- Guides the sliding plunger of a suction pad through a lifter's arm. Distances run along the axis from the glass face.
- Arm: 60 mm square tube from 93 to 153 mm, its faces flat over 48 mm. The sleeve is welded through it and must not stand out at the back.
- Bush: bronze, 20 x 25 x 30 mm, with a 30 x 2.5 mm flange whose front lies at 70 mm.
- Spring: 33 mm inside, 39 mm outside; its rear end sits at 88 mm.
- Plunger stop: a washer of 30 mm diameter rests at 113 mm and travels 12 mm back with its M12 locknut. The nut is tightened from behind, and a push-in plug covers it.
- Load: 1.77 kN sideways, acting at 43 mm.
- 800 a year.

Everything here is round and on one axis, so the sleeve is turned from S355 bar, which also welds well to the arm.

The body is 44 mm in diameter, from 88 to 153 mm. It fits the arm's 48 mm flat, ends flush at the back, and stands 5 mm out in front, where its face seats the spring. A 31 mm nose runs on to 72.5 mm. It centres the spring and carries the bush out towards the load.

The 25 mm bore takes the bush and ends at 113 mm, where it opens to 34 mm. That step is the plunger's stop, and the wider bore clears the 30 mm washer by 2 mm all round and lets a socket in.

The nose has 3 mm of wall. Even if it took the whole moment at its root, 1.77 kN × 45 mm = 80 Nm, the stress would be 47 MPa.

CAD program (build123d, mm):

```python
"""Pad sleeve."""

from build123d import *

ARM_Y = 135
PANE_T = 24
TUBE = 60
CAP_TOP = 58
NOSE_D = 31
STEM_END = 113
FLOAT = 12
GUIDE_D = 25
GUIDE_FLANGE = 2.5
SLEEVE_D = 44
SLEEVE_FACE = 88
SLEEVE_BORE = 34
SLEEVE_NOSE, SLEEVE_END = CAP_TOP + FLOAT + GUIDE_FLANGE, ARM_Y + TUBE / 2 - PANE_T / 2


def outline(corners, plane=Plane.XY):
    """A polygon; a corner (x, y, radius) is rounded."""
    with BuildSketch(plane) as face:
        with BuildLine():
            Polyline(*[c[:2] for c in corners], close=True)
        make_face()
        for x, y, radius in (c for c in corners if len(c) == 3):
            fillet(face.vertices().sort_by_distance((x, y, 0))[0], radius)
    return face.sketch


def revolved(*corners):
    """A round piece from its half section (radius, z)."""
    with BuildPart() as piece:
        revolve(outline(corners, Plane.XZ), Axis.Z)
    return piece.part


outer, nose = SLEEVE_D / 2, NOSE_D / 2

result = revolved((GUIDE_D / 2, SLEEVE_NOSE + 0.5), (GUIDE_D / 2 + 0.5, SLEEVE_NOSE), (nose - 0.5, SLEEVE_NOSE), (nose, SLEEVE_NOSE + 0.5), (nose, SLEEVE_FACE), (outer, SLEEVE_FACE), (outer, SLEEVE_END - 1), (outer - 1, SLEEVE_END),
                (SLEEVE_BORE / 2 + 0.5, SLEEVE_END), (SLEEVE_BORE / 2, SLEEVE_END - 0.5), (SLEEVE_BORE / 2, STEM_END), (GUIDE_D / 2, STEM_END))
```
